We need 1,500 a year of a spinning wall for the drag stage of a vacuum pump. Fixed grooved rings stand outside and inside it. Gas is dragged down its outside, turns round its lower end and is dragged up its inside.

Depths are from the underside of the hub's lip, where its top end stops:

- Hub seat: 72.97 mm across, from 0 to 5 mm.
- Outer fixed ring: 76.7 mm bore, beside the whole length.
- Inner fixed ring: 72.4 mm outside, from 7 to 26.5 mm.
- Fixed floor at 32 mm. The gas needs about 2 mm there to turn.
- Speed: 60,000 rpm. Temperature: up to 90 °C, from 20 °C at rest.
- A knock leans the rotor by about 0.07 mm here, and the give of its rubber mounts comes on top. The sleeve must not touch either ring.
- The gaps should be as small as that allows, because gas leaks back through them.

Growth at speed and from heat decides the material. At 76 mm outside the wall moves at 239 m/s, and its hoop stress is density times speed squared. For wound GRP that is 2,000 × 239² = 114 MPa. At 45 GPa the radius grows by 114 / 45,000 × 38 = 0.10 mm, and heat adds 38 × 7e-6 × 70 = 0.02 mm. Aluminium would carry 154 MPa and grow by 154 / 72,000 × 38 = 0.08 mm, and heat would add 38 × 23e-6 × 70 = 0.06 mm. That is 0.12 mm for GRP against 0.14 mm.

The fixed rings leave 2.15 mm between them. I use 1.5 mm for the wall, with a gap of 0.35 mm outside and 0.30 mm inside. Below the hub seat the outer gap closes to 0.23 mm at speed and 90 °C, so it starts larger. The inner one opens.

The length is 30 mm: it covers the inner ring's grooves and leaves the 2 mm at the floor. The bore is 73 mm, but its top 5 mm is 72.75 mm, to be pressed onto the hub seat with 0.22 mm on the diameter.

A 73 mm bore glued to the seat wouldn't hold. In a cold run-up the bore grows by 0.09 mm on the radius and the aluminium hub by only 0.02 mm, so the sleeve would pull away by 0.07 mm and peel a film 0.015 mm thick. An aluminium sleeve would need nearly the same press, since it outgrows the hub by 0.06 mm.

The press starts with 0.11 mm on the radius, so 0.11 − 0.07 = 0.04 mm is left at speed. To keep it tight, the 72.75 mm bore may come out at most 0.03 mm wide. The hot hub holds the top end out to a gap of 0.35 − 0.11 − 0.02 − 0.06 = 0.16 mm, which leaves 0.09 mm beyond a knock for the give of the mounts.

The press also bends the wall lengthwise at the seat's lower edge, across the windings, and most in a hot pump at rest. The first sleeves must be heated to 90 °C on their hubs and checked there for cracks.

Both faces are smooth, since the grooves are in the fixed rings. The sleeve is turned from wound tube, bore and outside in one chucking, so that the wall is even and balanced.

The model, in CadQuery:

```python
"""Outer sleeve. z runs up from its lower end; the top end, at z = 30, stops at the hub's lip."""

import cadquery as cq

FINE_EDGE = 0.3
OUTER_SLEEVE = (73, 76)  # bore below the seat, outside
SEAT_BORE, SEAT_H = 72.75, 5  # the top of the bore, pressed onto the hub
SLEEVE_L = 30


def stepped_ring(bore, d, h, seat_bore, seat_h, edge):
    return (
        cq.Workplane("XY")
        .circle(d / 2)
        .circle(seat_bore / 2)
        .extrude(h)
        .cut(cq.Workplane("XY").circle(bore / 2).extrude(h - seat_h))
        .faces("<Z or >Z")
        .edges()
        .chamfer(edge)
    )


result = stepped_ring(*OUTER_SLEEVE, SLEEVE_L, SEAT_BORE, SEAT_H, FINE_EDGE)
```
